Side wall of a lift carriage, left and right, 60 a year. The carriage plate behind holds the crossbeam in front, from which a patient and two robot legs hang: about 330 N m and 725 N down on each side.

Datum: x forward from the carriage plate's rear face, y up from the box's mid-height, depth inward from your outer face.

- Carriage plate: x 0 to 15, y -103 to 78, its edge 10 deep. It has M5 threads at x 7.5, y ±32 and ±66.
- Rail blocks behind it, x -25 to 0, start at depth 21; cover them from the side as far as x -21.
- Crossbeam: rear face at x 68, 15 thick, 156 high, edge at depth 4.3; its M8 screws come at depth 12, y ±68.
- A lid on top: M4 at depth 6, x -11 and 29.
- Hide the slide blocks ahead of the crossbeam, up to x 113. A slide bar with its rails passes outward from x 95, between y -32 and +46.

Most of the 330 N m arrives at two M8 screws 136 mm apart, 2.4 kN each, so the front end needs depth for threads. I mill the part from 6061 plate in three steps: a 12 mm wall, a 20 mm boss behind the crossbeam with M8 threads 22 deep, and a 4 mm cheek that runs on to x 119 beside the slide blocks.

A groove 2 mm deep takes the carriage plate's edge over the full height. It carries the moment, there 330 + 725 x 0.06 = 374 N m, in bearing: about 46 MPa at its ends (6 x 374,000 / (2 x 156²)), so the four countersunk M5 screws mainly hold the joint shut and take the downward load.

The slide bar leaves through a notch in the cheek, which I cut to the bar's outline, about 1 mm clear all round. From x 112 on it is open between y -33 and 47. Behind that there are only two slots for the rails, y -33 to -11 and 25 to 47, back to x 94, with corners for a 4 mm cutter. The bar sits off centre, so the left and right walls are mirror images, and the lid's threads are in the top edge only.

A plain notch of ±47 would let one part serve both sides, turned over, but it wouldn't hide the slide blocks. They stand at y -44 to 58 and reach x 108, and from x 87 on the cheek would cover only their top 11 mm. Cut to the outline, it hides them but for the narrow gap round each rail.

CAD program (FreeCAD, mm):

```python
"""Box side. x runs forward, and is 423 at the carriage plate's rear face; y runs up from the middle, z from the outside inward. The cheek stands beside the slide blocks."""

import FreeCAD as App
import Part
from FreeCAD import Vector

LEFT, RIGHT = -1, 1
HAND = LEFT  # RIGHT builds the other wall, with y down
SIDES = (LEFT, RIGHT)
PITCH = {3: 0.5, 4: 0.7, 5: 0.8, 6: 1, 8: 1.25, 10: 1.5, 12: 1.75}
TAP_DRILL = {3: 2.5, 4: 3.3, 5: 4.2, 6: 5, 8: 6.8, 10: 8.5, 12: 10.2}
CLEAR = {3: 3.4, 4: 4.5, 5: 5.5, 6: 6.6, 8: 9, 10: 11}
MAST_FRONT = 378
RAIL_PLATE_T = 15
RAIL_SEAT = MAST_FRONT + RAIL_PLATE_T
BLOCK = (44, 77.5, 30)
BOX_X = 155
BOX_REAR = 402
BOX_Z = (755, 911)
BOX_SIDE_T = 12
CARRIAGE_T = 15
CARRIAGE_GROOVE = 2
BOX_MID = sum(BOX_Z) / 2
CARRIAGE_Y = RAIL_SEAT + BLOCK[2]
BOX_SCREW_Z = [BOX_MID + s * z for s in SIDES for z in (32, 66)]
BOX_FRONT, BOX_CHEEK_T, BOX_BOSS_Y, BOX_BOSS_T = 542, 4, 458, 20
LID_SCREW_Y = (412, 452)
BAR_Y = 536
CROSSBEAM_T = 15
CROSSBEAM_FRONT = BAR_Y - BLOCK[2]
CROSSBEAM_Y, CROSSBEAM_SCREW_Z = CROSSBEAM_FRONT - CROSSBEAM_T, [BOX_MID + s * 68 for s in SIDES]
CROSSBEAM_SCREW_X = BOX_X - (BOX_CHEEK_T + BOX_BOSS_T) / 2
HIP_Z = 840
BEAM_H = 78
LM_W, LM_H, WIDTH_RAIL_Z = 20, 17.5, 29  # the slide bar's rails, above and below its middle


def block(x0, x1, y0, y1, z0, z1):
    return Part.makeBox(x1 - x0, y1 - y0, z1 - z0, Vector(x0, y0, z0))


def holes(d, depth, points, way):
    return [Part.makeCylinder(d / 2, depth, p, way) for p in points]


def blind_taps(size, depth, points, way):
    """Threads to depth, drilled two pitches deeper."""
    return holes(size, depth, points, way) + holes(TAP_DRILL[size], depth + 2 * PITCH[size], points, way)


def sink(d, outer, points, way):
    """A 90 degree cone from outer down to d."""
    return [Part.makeCone(outer / 2, d / 2, (outer - d) / 2, p, way) for p in points]


def countersunk(size, depth, points, way):
    """Holes for ISO 10642 screws."""
    return holes(CLEAR[size], depth, points, way) + sink(CLEAR[size], 2.24 * size, points, way)


def slab(x0, x1, y0, y1, z0, z1, r):
    """A block with round upright corners."""
    box = block(x0, x1, y0, y1, z0, z1)
    upright = [e for e in box.Edges if abs(e.Vertexes[0].Z - e.Vertexes[1].Z) > 1e-6]
    return box.makeFillet(r, upright)


half, middle = (BOX_Z[1] - BOX_Z[0]) / 2, HIP_Z - BOX_MID  # the slide bar's middle
side = block(BOX_REAR, BOX_FRONT, -half, half, 0, BOX_CHEEK_T)
side = side.fuse(block(BOX_REAR, CROSSBEAM_Y, -half, half, 0, BOX_SIDE_T))
side = side.fuse(block(BOX_BOSS_Y, CROSSBEAM_Y, -half, half, 0, BOX_BOSS_T)).removeSplitter()

cuts = [block(BAR_Y - 1, BOX_FRONT + 10, middle - BEAM_H / 2 - 1, middle + BEAM_H / 2 + 1, 0, BOX_CHEEK_T)]  # passes the slide bar
for rail in (middle - WIDTH_RAIL_Z, middle + WIDTH_RAIL_Z):  # the cheek between and around the rails hides the slide blocks
    cuts.append(slab(BAR_Y - LM_H - 1.5, BOX_FRONT + 10, rail - LM_W / 2 - 1, rail + LM_W / 2 + 1, 0, BOX_CHEEK_T, 2))
cuts.append(block(CARRIAGE_Y - 0.05, CARRIAGE_Y + CARRIAGE_T + 0.05, -half, half, BOX_SIDE_T - CARRIAGE_GROOVE, BOX_SIDE_T))
cuts += countersunk(5, BOX_SIDE_T, [Vector(CARRIAGE_Y + CARRIAGE_T / 2, z - BOX_MID, 0) for z in BOX_SCREW_Z], Vector(0, 0, 1))
cuts += blind_taps(8, 22, [Vector(CROSSBEAM_Y, z - BOX_MID, BOX_X - CROSSBEAM_SCREW_X) for z in CROSSBEAM_SCREW_Z], Vector(-1, 0, 0))
cuts += blind_taps(4, 8, [Vector(x, half, BOX_SIDE_T / 2) for x in LID_SCREW_Y], Vector(0, -1, 0))
for tool in cuts:
    side = side.cut(tool)
side = side.removeSplitter()
if HAND == RIGHT:
    side = side.mirror(Vector(0, 0, 0), Vector(0, 1, 0))

result = side
Part.show(result)
```
